The centre section of a drone's wing has a main spar, 28 in diameter, and a second spar 110 mm behind it. This brief is for the second one. It holds the ribs in line and sets the angle of the outer wing panels.

- It ends flush with the wing's end faces, 1,400 mm apart.
- Skins leave 19 mm of height for it.
- It is pushed through all the ribs from one end, so its outside must be smooth throughout.
- Each outer panel brings a steel pin, 8 m6, that reaches 15 mm into the spar's end. It is pushed in and pulled out by hand at every rigging, and must have no play that can be felt.
- Air loads put up to 65 N across each pin.
- The spar bends with the main one through ribs and skins. At 4 g the main spar's surface reaches 470 MPa, in aluminium.
- 100 a year are needed.

Because this spar follows the main spar's curve, its stress depends on its own radius: 470 MPa x 5 / 14 = 168 MPa for a 10 mm tube. A thicker one would only be stressed more and weigh more. I take 10 x 1.1 drawn tube in 7075-T6, sawn to 1,400 mm.

The tube also suits the pins. Its bore is 7.8 mm, so reaming to 8.03 takes only about 0.1 mm off the wall and leaves almost 1 mm round the pin. An m6 pin is 8.006 to 8.015 mm, so 0.015 to 0.024 mm of play remains: it slides by hand and does not rattle. No separate bushes are needed.

The reamed length is 18 mm, 3 more than the pin enters, so the pin never bottoms before the wing faces meet. A 0.5 mm countersink at each mouth helps to find the hole in the field. The outside stays as drawn, to slide through the ribs.

The part in CadQuery (millimetres):

```python
"""Rear spar."""

import cadquery as cq

BREAK_Y = 700
REAR_SPAR_D = 10
REAR_SPAR_WALL = 1.1
REAR_SPAR_SOCKET = (8.03, 18)
SPAR_LEAD_IN = 0.5


def tube(d, wall, length):
    return cq.Workplane("XY").circle(d / 2).circle(d / 2 - wall).extrude(length)


d = REAR_SPAR_D
wall = REAR_SPAR_WALL
socket = REAR_SPAR_SOCKET

bore, depth = socket
result = (
    tube(d, wall, 2 * BREAK_Y)
    .faces(">Z")
    .workplane()
    .cskHole(bore, bore + 2 * SPAR_LEAD_IN, 90, depth)
    .faces("<Z")
    .workplane()
    .cskHole(bore, bore + 2 * SPAR_LEAD_IN, 90, depth)
)
```
